At each end of a crane runway, a block inside the rail must carry a buffer that stops the rolling bridge. The rail's channel is 62 mm wide and 61 mm high above its lips. Taking the lips' top as datum, an 11 mm cross hole for an M10 bolt passes through both rail walls 42 mm up and 35 mm from the rail's end. The buffer is 50 mm in diameter with an M8 stud 23 mm long, and its axis must lie 28 mm up, facing along the rail. Expect a peak push of about 6 kN. The yearly need is 160, for dry indoor use.

The push arrives 14 mm below the bolt, so the block wants to tip by 6 kN x 14 mm = 84 N m. I let the channel resist that. The block is 60 mm high in a 61 mm channel and 61.6 mm wide in 62, so it bears on lips and ceiling after a very small tilt.

It is sawn from 6061-T6 bar, then drilled and tapped. A solid block gives the stud full thread and the bolt a long bore, with no weld or tool.

Along the rail it is 40 mm long, which leaves 15 mm to the rail's end. The M8 thread is 25 mm deep, and its drilling passes under the cross bolt. With an 11 mm bolt hole, 4.5 mm of metal remains between the two. The sawn faces can stay as they are, because only the bolt and the buffer's face locate anything.

The model, in build123d:

```python
"""Stop block. z = 0 is the rail's underside, 8 mm below the lips' top; x runs along the rail from the cross bolt toward the buffer."""

import functools
from build123d import *

PITCH = {4: 0.7, 5: 0.8, 6: 1, 8: 1.25, 10: 1.5, 12: 1.75}
CLEAR = {4: 4.5, 5: 5.5, 6: 6.6, 8: 9, 10: 11, 12: 13.5}
TAP_RUN_OUT = 3  # pitches drilled past a blind thread
BUFFERS = {"Rail": (50, 75, 8, 23), "Carriage": (25, 30, 6, 12), "Lift": (25, 20, 6, 18), "Swivel": (25, 10, 6, 18)}  # diameter, height, thread, stud
RAIL_LIP = 8
STOP_L = 40
STOP_W = 61.6
STOP_H = 60
STOP_BOLT_V = 50
STOP_BUFFER_V = 36
WHEEL_D = 60
AXLE_V = RAIL_LIP + WHEEL_D / 2
X = Vector(1, 0, 0)
Y = Vector(0, 1, 0)
CUT = Mode.SUBTRACT


def facing(at, z, x=None):
    """A place whose z axis points along z."""
    return Location(Plane(origin=at, z_dir=z, x_dir=x))


@functools.cache
def blind_thread(d, depth):
    """The room of a blind tapped hole, down from z = 0."""
    core, floor = (d - PITCH[d]) / 2, depth + TAP_RUN_OUT * PITCH[d]
    return turned([(0, 0), (d / 2, 0), (d / 2, -depth), (core, -depth), (core, -floor), (0, -floor - 0.6 * core)])


def turned(profile):
    with BuildPart() as piece:
        with BuildSketch(Plane.XZ):
            Polygon(*profile, align=None)
        revolve(axis=Axis.Z)
    return piece.part


def buffer_thread(kind):
    return blind_thread(BUFFERS[kind][2], BUFFERS[kind][3] + 2)


with BuildPart() as block:
    with Locations((0, 0, AXLE_V)):
        Box(STOP_L, STOP_W, STOP_H)
    with Locations(facing((0, 0, STOP_BOLT_V), Y)):
        Hole(CLEAR[10] / 2)
    with Locations(facing((STOP_L / 2, 0, STOP_BUFFER_V), X)):
        add(buffer_thread("Rail"), mode=CUT)

result = block.part
```
